On the right side of our floor vehicle, the seam between two body panels has to run on down through the skirt. So the skirt there has two lengths, joined from behind and taken off together to reach the wheel. This job is the forward length.

Datum: floor under the wheel axis, x forward, z up.
- Rear length: same outer face, ends at x 29.5. Two steel straps, each reaching 18 past x 30 and 30 high, are spot-welded behind both lengths at z 50 and z 95.
- Front skirt: begins at x 300.5.
- Panel above: lower edge at z 120.5.
- Behind: a steel tube from x 95 to 285 at z 40 to 70, 1 mm behind the skirt's inner face. It holds an M4 thread at x 270, z 55, placed within 1.
- Outer face 1.5 outside that inner face.
- Floor humps to 8, to be cleared by 10 more.

Shoes and trolley wheels hit it. 100 a year.

With a tube close behind most of its length, this piece needs no folds for stiffness. A flat rectangle of 1.5 mm DC01 fills the depth between inner and outer face, and this steel spot-welds well to the straps.

It measures 269 x 95 mm. The ends leave seams of 1 mm to both neighbours, and the top stays 0.5 mm under the panel. The lower edge at z 25 passes a hump of 8 mm with 17 mm to spare.

One screw is enough, near the front end, because the two straps hold the rear end in line with the other length. Its hole is 6 mm for an M4 collar screw: the 1 mm of play takes up the tube's tolerance, and the collar still covers the hole.

The laser cuts outline and hole in one go. Powder coating waits until the straps are welded on, so the spots don't burn the paint.

The part in OpenSCAD (millimetres):

```openscad
// Control skirt.

$fn = 96;

eps = 0.01;

FRAME_Y = 318;
POST_X = 300;
MIDDLE_POST_X = 30;
SILL_Z = 55;
SKIN = 1.5;
SKIN_HOLE = 6;  // under collar heads, where bolted pieces take up the spread of welding and bending
BODY_Y = FRAME_Y + SKIN;
SEAM = 1;
SKIRT_FOOT = 25;  // the panels' seams run on through the skirt
SKIRT_TOP = 120;
SKIRT_SCREW_X = 270;

// seams at both ends
start = MIDDLE_POST_X;
end = POST_X;

module skirt() {
    difference() {
        translate([start + SEAM / 2, -BODY_Y, SKIRT_FOOT])
            cube([end - start - SEAM, SKIN, SKIRT_TOP - SKIRT_FOOT]);

        translate([SKIRT_SCREW_X, -BODY_Y - eps, SILL_Z])
            rotate([-90, 0, 0])
                cylinder(d = SKIN_HOLE, h = SKIN + 2 * eps);
    }
}

skirt();
```
